- Part of: a vertical lifting ram, a welded box 180 × 180 outside and 2570 long. This part is its front wall.
- Datum: the top of the flange that closes the box below.
- Side walls: their outer faces are 180 apart, and they butt against this part's back.
- Inside, a hose and a cable run down one side wall, in clamps at 380, 980, 1580 and 2180. Fitters must get fingers and a tool to them.
- The box slides past guide blocks 365 apart. In a hard stop this part carries 15 kN of shear along its width between them, at any height.
- The drive lifts the ram's own weight all day, so mass counts.
- 40 a year; painted shop environment.

The wall must carry shear, weigh little and let hands in. A laser-cut plate of S355, 2570 × 180 × 8, does so with a row of round holes.

Sixteen holes of 90 stand 155 apart, from 135 above the flange to 110 below the top. They take 6.4 kg out of 29, and each clamp lies within 25 mm of a hole's edge.

The holes set the thickness. Beside each, two strips 45 × 8 remain. Each takes 7.5 kN, with a lever of 45 mm from the hole's middle to its edge: 7500 × 45 / (8 × 45²/6) = 125 MPa. That leaves out the help of the side walls. S355 carries it nearly three times over.

The full width of 180 covers the side walls' edges, so the long welds lie in the corners. Nothing is fastened to this wall, so it needs no drilling after welding.

The model, in build123d:

```python
"""Ram front web. X runs up the ram from the flange's underside, so the flange's top, the datum, lies at X = 20."""

from build123d import *

TAP_DRILL = {3: 2.5, 5: 4.2, 6: 5, 8: 6.8, 10: 8.5, 12: 10.2, 16: 14}
PITCH = {3: 0.5, 5: 0.8, 6: 1, 8: 1.25, 10: 1.5, 12: 1.75, 16: 2}
RAM = 180
RAM_L = 2570
WEB_T = 8
RAM_HOLE, RAM_HOLES, RAM_HOLE_PITCH, RAM_FIRST_HOLE = 90, 16, 155, 155
FLANGE = (210, 350, 20)


def drill(holes):
    """Cuts holes in the part that is being built. A blind thread has its core hole three pitches deeper."""
    tools = []
    for h in holes:
        mouth = Plane(h.at, z_dir=h.way)
        if h.through:
            tools.append(Solid.make_cylinder(h.d / 2, h.depth + 2, mouth.offset(-1)))
        elif h.kind in ("drill", "ream"):
            tools.append(Solid.make_cylinder(h.d / 2, h.depth, mouth))
        else:
            tools += [Solid.make_cylinder(h.d / 2, h.depth, mouth), Solid.make_cylinder(TAP_DRILL[h.d] / 2, 3 * PITCH[h.d], mouth.offset(h.depth))]
    add(tools, mode=Mode.SUBTRACT, clean=False)


def span(x0, x1, y0, y1, mode=Mode.ADD):
    """A rectangle between limits, in the sketch that is being drawn."""
    with Locations(((x0 + x1) / 2, (y0 + y1) / 2)):
        Rectangle(abs(x1 - x0), abs(y1 - y0), mode=mode)


holes = []

with BuildPart() as web:
    with BuildSketch():
        span(FLANGE[2], FLANGE[2] + RAM_L, -RAM / 2, RAM / 2)
        with Locations(*[(RAM_FIRST_HOLE + k * RAM_HOLE_PITCH, 0) for k in range(RAM_HOLES)]):
            Circle(RAM_HOLE / 2, mode=Mode.SUBTRACT)
    extrude(amount=WEB_T)
    if holes:
        drill(holes)

result = web.part
```
